Design the foot that bonds an aircraft's right-hand fin to the end of its tail boom, a carbon tube 25 mm outside and 22 mm inside. With the centre of the boom's rear end as datum, the fin's leading edge meets the boom's axis 102 mm ahead; the fin leans 18° inboard, sweeps 7° with its foot forward, has a section 24 mm thick and 196.5 mm long in 0.8 mm skins, and its skinned part ends 44 mm up the leading edge, where a 3 x 19 mm spar end, 10 mm long, lies flush with the skins' ends at 74 mm aft; a solid leading edge fills the section's first 9 mm and a rear spar its last 8 mm, down to the same ends. The foot carries 75 N down and 45 N sideways acting 180 mm up the fin, lets two 2.5 mm leads pass from tube to fin, works outdoors, and is made 150 times a year.

A leaning aerofoil has to grow out of a round socket and stay hollow for the leads. Printing in PA12 does this without tooling.

The socket holds 110 mm of the boom in a wall of 2.4 mm. Its 25.2 mm bore leaves 0.1 mm all round for glue. The side load acts 180 mm x cos 18° = 171 mm above the boom's axis and twists the joint by 45 N x 171 mm = 7.7 N m. The down load acts 180 mm x sin 18° = 56 mm inboard of the boom and adds 75 N x 56 mm = 4.2 N m when the side load points inboard. Together that is 11.9 N m, or 952 N at the tube's surface over 8,640 mm², which is 0.11 MPa and still little for epoxy.

A shoulder stops the boom at its end and leaves its 22 mm bore open. Behind it a 16 mm way leads up into the fin. The blade's walls are 1.5 mm, and a hollow spigot reaches 10 mm into the skins. The socket then tapers to a 6 mm end 155 mm behind the boom.

The model, in build123d:

```python
"""Right fin root, in the wing's frame: x to the left, y aft, z up. The centre of the boom's rear end lies at (-580, 1440, -19)."""

import math
from build123d import *

GLUE = 0.1  # bond line round the boom and the spigot
SLOT = 0.2  # play of the spigot behind the leading edge and ahead of the rear spar
REAR_SPAR = 8
BOOM_X, BOOM_Z, BOOM_D, BOOM_BORE = 580, -19, 25, 22
BOOM_Y = (200, 1440)  # the boom's front and rear ends
SOCKET_D = 31
TAIL_Y = 1383
TAIL_Z = 328
FIN_LEAN, FIN_SWEEP = 18, 7
FIN_H = (TAIL_Z - BOOM_Z) / math.cos(math.radians(FIN_LEAN))
CORNER_X = BOOM_X - FIN_H * math.sin(math.radians(FIN_LEAN))
FIN_PANEL = (22, 324)  # skinned part, down the leading edge from the fin's upper corner, where it meets the tailplane
FIN_SOCKET = (1330, 1470, 1595)  # mouth, start and end of its taper
TAIL_THICK, TAIL_FLAT, TAIL_BLEND, TAIL_TAPER = 24, 160, 110, 11
TAIL_ARCS = ((3, 50), (15, 21), (70, 11))  # from the leading edge; one more arc runs into the flat side
TAIL_SKIN = 0.8
TAIL_STRIP = 9
TAIL_HINGE_Y = 200
PRINT_WALL, SPIGOT = 1.5, 10
HINGE_GAP = 3.5


def sin(degrees):
    return math.sin(math.radians(degrees))


def cos(degrees):
    return math.cos(math.radians(degrees))


def tan(degrees):
    return math.tan(math.radians(degrees))


def frame(origin, x=(1, 0, 0), z=(0, 0, 1)):
    return Plane(origin, x_dir=x, z_dir=z).location


def point(place, x=0, y=0, z=0):
    return (place * Pos(x, y, z)).position


def way(place, x=0, y=0, z=0):
    return point(place, x, y, z) - place.position


ACROSS = frame((0, 0, 0), (0, 1, 0), (1, 0, 0))  # a flat piece that stands like a rib: its x aft, its y up
FIN_IN_WING = Pos(CORNER_X, TAIL_Y, TAIL_Z) * Rot(0, 90 - FIN_LEAN, 0) * Rot(0, 0, -FIN_SWEEP)  # x down its leading edge, z outward


def tangent_arcs(start, heading, turns):
    """Arcs that turn clockwise one after the other, each as (centre, radius, first heading, last heading)."""
    arcs, at = [], Vector(start)
    for radius, turn in turns:
        arcs.append((at - Vector(-sin(heading), cos(heading)) * radius, radius, heading, heading - turn))
        at, heading = on_arc(arcs[-1], 1), heading - turn
    return arcs


def on_arc(arc, share, inset=0):
    centre, radius, first, last = arc
    heading = first + (last - first) * share
    return centre + Vector(-sin(heading), cos(heading)) * (radius - inset)


def draw_arcs(arcs, inset, side=1):
    return [Edge.make_three_point_arc(*((p.X, side * p.Y) for p in (on_arc(arc, share, inset) for share in (0, 0.5, 1)))) for arc in arcs]


TAIL_END = TAIL_HINGE_Y - HINGE_GAP


def tail_half(y, inset=0):
    """Half the thickness of fin and tailplane on the taper ahead of the hinge."""
    r = TAIL_BLEND - inset
    return TAIL_THICK / 2 - inset - r * (1 - cos(TAIL_TAPER)) - (y - TAIL_FLAT - r * sin(TAIL_TAPER)) * tan(TAIL_TAPER)


def tail_side(side, inset=0, end=TAIL_END):
    """One side of the section of fin and tailplane, from the leading edge to "end", drawn with its chord along x."""
    nose = tangent_arcs((0, 0), 90, TAIL_ARCS)
    at, heading = on_arc(nose[-1], 1), nose[-1][3]
    nose += tangent_arcs(at, heading, [((TAIL_THICK / 2 - at.Y) / (1 - cos(heading)), heading)])
    front, back = draw_arcs(nose, inset, side), draw_arcs(tangent_arcs((TAIL_FLAT, TAIL_THICK / 2), 0, [(TAIL_BLEND, TAIL_TAPER)]), inset, side)
    return [*front, Edge.make_line(front[-1] @ 1, back[0] @ 0), *back, Edge.make_line(back[0] @ 1, (end, side * tail_half(end, inset)))]


def tail_outline(inset=0, end=TAIL_END, start=None):
    with BuildSketch() as outline:
        with BuildLine():
            add(tail_side(1, inset, end) + tail_side(-1, inset, end))
            Line((end, tail_half(end, inset)), (end, -tail_half(end, inset)))
        make_face()
        if start:
            Rectangle(2 * start, TAIL_THICK, mode=Mode.SUBTRACT)
    return outline.sketch.face()


def tail_section(place, inset=0, end=TAIL_END, start=None):
    return place * ACROSS * tail_outline(inset, end, start)


def fin_spigot(x, toward):
    """The end of the fin's root that is bonded into the skins, in the wing's frame: the plug, and the room inside it."""
    place, axis = FIN_IN_WING * Pos(x - 3 * toward, 0, 0), way(FIN_IN_WING, x=toward)
    start, end = TAIL_STRIP + SLOT, TAIL_END - REAR_SPAR - SLOT
    plug = Solid.extrude(tail_section(place, TAIL_SKIN + GLUE, end, start), axis * (SPIGOT + 3))
    return plug, Solid.extrude(tail_section(place * Pos(-toward, 0, 0), TAIL_SKIN + GLUE + PRINT_WALL, end - PRINT_WALL, start + PRINT_WALL), axis * (SPIGOT + 5))


def make_left_fin_root():
    """Joins the fin to its boom, in the wing's frame."""
    foot = Pos(CORNER_X, TAIL_Y, TAIL_Z) * Rot(0, 90 - FIN_LEAN, 0) * Pos(FIN_H, -FIN_H * tan(FIN_SWEEP), 0)
    axis, r, bore = Axis((BOOM_X, 0, BOOM_Z), (0, 1, 0)), SOCKET_D / 2 - 0.5, BOOM_D / 2 + GLUE
    mouth, taper, end = FIN_SOCKET

    def blade(inset, stop):
        return Solid.make_loft([tail_section(place, inset, TAIL_END - inset).outer_wire() for place in (FIN_IN_WING * Pos(FIN_PANEL[1] + stop, 0, 0), foot * Pos(-inset, 0, 0))], ruled=True)
    plug, room = fin_spigot(FIN_PANEL[1], -1)
    with BuildPart() as root:
        add(blade(0, 0))
        add(blade(PRINT_WALL, 2), mode=Mode.SUBTRACT)
        add(plug)
        add(room, mode=Mode.SUBTRACT)
        with BuildSketch(Plane((BOOM_X, 0, BOOM_Z))):
            with BuildLine():
                Polyline((3, end), (0, end), (0, mouth), (r - 1, mouth), (r, mouth + 6), (r, taper))
                TangentArc((r, taper), (3, end), tangent=(0, 1))
            make_face()
        revolve(axis=axis)
        with BuildSketch(Plane((BOOM_X, 0, BOOM_Z))):
            Polygon((0, mouth), (bore + 0.5, mouth), (bore, mouth + 0.5), (bore, BOOM_Y[1]), (BOOM_BORE / 2, BOOM_Y[1]), (BOOM_BORE / 2, BOOM_Y[1] + 3),
                    (r - 2, BOOM_Y[1] + 3), (r - 2, taper), (r - 4.5, taper + 55), (r - 10, taper + 100), (0, taper + 100), align=None)
        revolve(axis=axis, mode=Mode.SUBTRACT)
        with Locations(foot * Pos(-10, BOOM_Y[1] + 18 - foot.position.Y, 0) * ACROSS):
            Cylinder(8, 16, mode=Mode.SUBTRACT)  # the leads' way up into the fin
    return root.part


result = mirror(make_left_fin_root(), Plane.YZ)
```
